- Holds a rubber tread's flange against the side of a mower's drive wheel.
- All sizes are from the wheel's axis and from the plane where the hub's posts end.
- Hub: eight posts, 8.4 mm across, on a 102 mm radius, cored for 4.2 mm thread-forming screws with heads 8 mm wide and 3.5 mm high. A rim from 88.6 to 91.4 mm radius ends in the same plane. A wall from 110.4 to 112.6 mm radius backs the rubber and ends 5.2 mm below the plane.
- Rubber flange: from 92.2 to about 114 mm radius. It is 6 mm thick, with 9.6 mm holes round the posts. It stands 0.8 mm above the plane and must be pressed level with it.
- Drive torque through the rubber: 7.5 N m.
- Room: 12 mm outward of the plane. Nothing may catch grass or shoes.
- Mud, stones and hose water.
- Needed: 8,000 a year.

The ring has to press evenly between eight screws, so stiffness matters more than strength. Glass-filled nylon, moulded, gives that and bears the screw heads without creeping much.

It runs from 89 to 113 mm radius and is 7 mm high. A solid ring would sink and warp in the mould, so it is a channel: a 3 mm face on two legs about 2.6 mm thick. The inner leg lands on the hub's rim, and the outer one pushes the rubber down by 0.8 mm.

The wall that backs the rubber sets the outer radius. At 113 mm the outer leg's foot runs from 110.4 to 113 mm, over the whole wall. A ring of 115 mm radius would put the foot at 112.4 to 115 mm, where it overlaps the wall by only 0.2 mm, and between the screws the rubber would bend away instead of being gripped.

Eight 14 mm bosses stand in the channel at the screws and land on the hub's posts. Plastic therefore meets plastic, and the posts, not the screwdriver, set the squeeze. Each head lies in a 4 mm deep counterbore, 0.5 mm below the face. The outer edge slopes away to shed grass. Eight shallow dimples lie between the screws.

CAD program (FreeCAD, mm):

```python
"""Wheel ring."""

import math
import FreeCAD as App
import Part
from FreeCAD import Vector

WALL, DRAFT, PIN_DRAFT = 3, 0.75, 0.55
CLEAR = 4.5
WHEEL_SCREWS = 8
RING_SCREW_R = 102
RING_IN = 89
RING_OUT = 113  # puts the outer leg over the hub's wall that backs the rubber
RING_HEIGHT = 7


def outline(plan):
    """The face inside a plan."""
    points = [Vector(corner[0], 0, corner[1]) for corner in plan]
    turns = []
    for before, here, after, corner in zip(points[-1:] + points, points, points[1:] + points[:1], plan):
        u, v = (here - before).normalize(), (after - here).normalize()
        angle = u.getAngle(v)
        r = corner[2] if len(corner) > 2 else 0
        reach = r * math.tan(angle / 2)
        middle = here + (v - u).normalize() * (r / math.cos(angle / 2) - r) if r else None
        turns.append((here - u * reach, middle, here + v * reach))
    edges = []
    for (start, middle, end), following in zip(turns, turns[1:] + turns[:1]):
        if middle is not None:
            edges.append(Part.Arc(start, middle, end).toShape())
        edges.append(Part.LineSegment(end, following[0]).toShape())
    return Part.Face(Part.Wire(edges))


def peg(d, z0, z1, draft=0.0):
    """A round of diameter d at z0 that narrows by its draft toward z1."""
    base, way, length = Vector(RING_SCREW_R, 0, z0), Vector(0, 0, z1 - z0), abs(z1 - z0)
    if draft:
        return Part.makeCone(d / 2, d / 2 - length * math.tan(math.radians(draft)), length, base, way)
    return Part.makeCylinder(d / 2, length, base, way)


def boss(d, tip, root, draft=DRAFT):
    return peg(d, tip, root, -draft)


def bore(d, floor, mouth, draft=0.0):
    return peg(d, floor, mouth, -draft)


def core(d, mouth, floor):
    """A moulded hole that narrows from its mouth."""
    return peg(d, mouth, floor, PIN_DRAFT)


def turned(profile):
    """Revolves an (r, z) profile about z."""
    return outline(profile).revolve(Vector(0, 0, 0), Vector(0, 0, 1), 360)


def polar(shape, start=0.0):
    """Copies of a shape at every wheel screw, turned on by start."""
    return [shape.rotated(Vector(0, 0, 0), Vector(0, 0, 1), start + i * 360 / WHEEL_SCREWS) for i in range(WHEEL_SCREWS)]


ring = turned([(RING_IN, 0), (RING_IN + 2.6, 0), (RING_IN + 2.8, 4), (RING_OUT - 2.8, 4), (RING_OUT - 2.6, 0), (RING_OUT, 0), (RING_OUT - 0.2, RING_HEIGHT - 1.6, 1), (RING_OUT - 6, RING_HEIGHT), (RING_IN + 0.3, RING_HEIGHT, 1)])
ring = ring.fuse(polar(boss(14, 0, 5))).removeSplitter()
ring = ring.cut(polar(bore(9, WALL, RING_HEIGHT, 2)))
ring = ring.cut(polar(bore(CLEAR, 0, WALL)))
ring = ring.cut(polar(core(3, RING_HEIGHT, RING_HEIGHT - 1.5), 180 / WHEEL_SCREWS))

result = ring
Part.show(result)
```
